The lower end of a solar-row cleaning robot needs a fixed cover over its two running wheels, which also carries a hinged lid. With x from the middle, y up the slope from the modules' edge and z above their frames, the lid ends at y −33.5; five hinges at x 0, ±122 and ±244 pass 2 N m in all, each through two 4 mm rivets 9 mm either side of its middle and 32 mm up the slope from a ridge at y −33, z 190; the beam's top at z 163 takes 4.2 mm screws at (±102, 92), and side brackets at x ±319, leaning in 5 degrees, take M5 at y −7, z 64, with arms below that end at z 47. The 140 mm wheels fill y −2 to 38 about x ±232.5, z 70, the left one rises 28 mm, and 1,000 covers a year stand in desert sun.

A thousand large, thin covers suit vacuum forming: one open mould and no steel tool. ASA stands the sun. The wall is drawn 2.5 mm thick, but the form has about twice the area of its footprint, so a 2.5 mm sheet would thin to about 1.2 mm on average. The sheet must be 5 mm, and blown up before it is drawn onto the mould, so that roof and walls thin alike.

The walls lean 5 degrees, which releases the form and lays them flat on the side brackets. From the ridge the roof falls 13 degrees to a flat land whose underside rests on the beam at z 163. The lifted wheel reaches z 168, and at its inner edge the roof still clears it by about 3 mm.

The front edge stands at y −32.5, a 1 mm seam from the lid. The side walls stop at z 48, just above the bracket arms. The one hollow corner of the trim has a 10 mm radius for the router.

Ten 4.1 mm holes take the hinges' rivets. The four fixing holes are a size over, 5.5 and 6.6 mm, because the plastic grows more in the heat than the aluminium under it.

The model, in FreeCAD:

```python
"""Lower hood."""

import math
import FreeCAD as App
import Part
from FreeCAD import Vector

WALL, DRAFT = 2.5, 5
HALF = 327
BEND_R = 250
EDGE_R = 16
ROOF_R = 40
SEAM_Y, SEAM_GAP, RIDGE_Z = -33, 0.5, 190
STEP_HIGH = 86
HOOD_Y, LAND_Y, HOOD_LOW = 102, 74, 48
HOOD_TAPER = [(HALF, 45), (HALF - 32, 160)]
TRIM_R = 10
HOOD_CUT = [(40, HOOD_LOW, 0), (40, 85, TRIM_R), (HOOD_Y, 148, 0)]  # rear edge of the side walls
BODY_FRONT, BODY_BACK, BODY_LOW = -50, 120, 20  # the form runs on past the trim
HOOD_TOP_SCREW_Y, HOOD_SIDE_SCREW = 92, (-7, 64)
HINGE_X = [122 * k for k in range(-2, 3)]
HINGE_RIVETS = [(-9, 32), (9, 32)]
BEAM_TOP = 163
DUCT_X = 102
SLOPE = math.tan(math.radians(DRAFT))
LAND_Z = BEAM_TOP + WALL
HOOD_PITCH = math.degrees(math.atan2(RIDGE_Z - LAND_Z, LAND_Y - SEAM_Y))
CLEAR = {3: 3.4, 4: 4.5, 5: 5.5, 6: 6.6, 8: 8.4}
RIVET_HOLE = 4.1
X = Vector(1, 0, 0)
Z = Vector(0, 0, 1)


def side_profile(corners):
    """A bar across the hood, from the (y, z, radius) corners of its side view."""
    points = [Vector(-400, y, z) for y, z, r in corners]
    ends, arcs = [], []
    for k, (y, z, r) in enumerate(corners):
        p = points[k]
        if not r:
            ends.append((p, p))
            arcs.append(None)
            continue
        u = (points[k - 1] - p).normalize()
        v = (points[(k + 1) % len(points)] - p).normalize()
        half = u.getAngle(v) / 2
        a = p + u * (r / math.tan(half))
        b = p + v * (r / math.tan(half))
        middle = p + (u + v).normalize() * (r / math.sin(half) - r)
        ends.append((a, b))
        arcs.append(Part.Arc(a, middle, b).toShape())
    edges = []
    for k, arc in enumerate(arcs):
        edges.append(Part.LineSegment(ends[k - 1][1], ends[k][0]).toShape())
        if arc:
            edges.append(arc)
    return Part.Face(Part.Wire(edges)).extrude(Vector(800, 0, 0))


def drafted_plan(inset):
    """The drafted side walls, with the bend where the hood starts to taper."""
    height = 220
    (x0, y0), (x1, y1) = HOOD_TAPER
    bend = math.atan2(x0 - x1, y1 - y0)
    centre = Vector(HALF - BEND_R, y0 - BEND_R * math.tan(bend / 2), 0)
    foot = HALF - inset / math.cos(math.radians(DRAFT))
    section = Part.Face(Part.makePolygon([
        centre,
        Vector(foot, centre.y, 0),
        Vector(foot - height * SLOPE, centre.y, height),
        centre + Z * height,
        centre,
    ]))
    forward = Vector(0, -80, 0)
    rearward = Vector(-math.sin(bend), math.cos(bend), 0) * 130
    walls = [
        section.extrude(forward),
        section.revolve(centre, Z, math.degrees(bend)),
        section.rotated(centre, Z, math.degrees(bend)).extrude(rearward),
    ]
    right = [centre + forward, centre, centre + rearward]
    left = [Vector(-p.x, p.y, 0) for p in reversed(right)]
    core = Part.Face(Part.makePolygon(right + left + right[:1])).extrude(Z * height)
    mirrored = [wall.mirror(Vector(0, 0, 0), X) for wall in walls]
    return core.multiFuse(walls + mirrored).removeSplitter()


def hood_body(inset):
    """The form runs on past the seam and the rear edge, to be trimmed."""
    shift = inset * math.tan(math.radians(HOOD_PITCH / 2))
    roof = side_profile([
        (BODY_FRONT, BODY_LOW, 0),
        (BODY_BACK, BODY_LOW, 0),
        (BODY_BACK, LAND_Z - inset, 0),
        (LAND_Y - shift, LAND_Z - inset, ROOF_R + inset),
        (SEAM_Y - shift, RIDGE_Z - inset, ROOF_R - inset),
        (BODY_FRONT, RIDGE_Z - inset, 0),
    ])
    body = drafted_plan(inset).common(roof)
    if body.ShapeType != "Solid":
        body = body.Solids[0]
    crown = [e for e in body.Edges if e.BoundBox.ZMin > STEP_HIGH and abs(e.CenterOfMass.x) > 1]
    return body.makeFillet(EDGE_R - inset, crown)


def hood_trim(start):
    """What is kept of a hood, seen from the side; the hollow corners keep the cutter's radius."""
    return side_profile([start, *HOOD_CUT, (HOOD_Y, RIDGE_Z + 10, 0), (start[0], RIDGE_Z + 10, 0)])


def holes(places, d, reach=6):
    """Holes along the direction of each place, through a wall."""
    return [Part.makeCylinder(d / 2, 2 * reach, point - axis * reach, axis) for point, axis in places]


def on_side(side, y, z):
    return Vector(side * (HALF - z * SLOPE), y, z), Vector(side, 0, SLOPE).normalize()


HOOD_LEAF = App.Placement(Vector(0, SEAM_Y, RIDGE_Z), App.Rotation(X, -HOOD_PITCH))
HOOD_RIVETS = [
    (HOOD_LEAF.multVec(Vector(x + dx, dy, 0)), HOOD_LEAF.Rotation.multVec(Z))
    for x in HINGE_X for dx, dy in HINGE_RIVETS
]
HOOD_TOP_SCREWS = [(Vector(side * DUCT_X, HOOD_TOP_SCREW_Y, LAND_Z), Z) for side in (1, -1)]
HOOD_SIDE_SCREWS = [on_side(side, *HOOD_SIDE_SCREW) for side in (1, -1)]
HOOD_HOLES = [(HOOD_TOP_SCREWS, CLEAR[5]), (HOOD_SIDE_SCREWS, CLEAR[6])]  # a size over, as the hoods grow in the sun

LOWER_HOOD_TRIM = (SEAM_Y + SEAM_GAP, HOOD_LOW, 0)
rivets = [(HOOD_RIVETS, RIVET_HOLE)]

shell = hood_body(0).common(hood_trim(LOWER_HOOD_TRIM))
shell = shell.cut(hood_body(WALL))
for places, d in HOOD_HOLES + rivets:
    shell = shell.cut(holes(places, d, 4))

result = shell
Part.show(result)
```
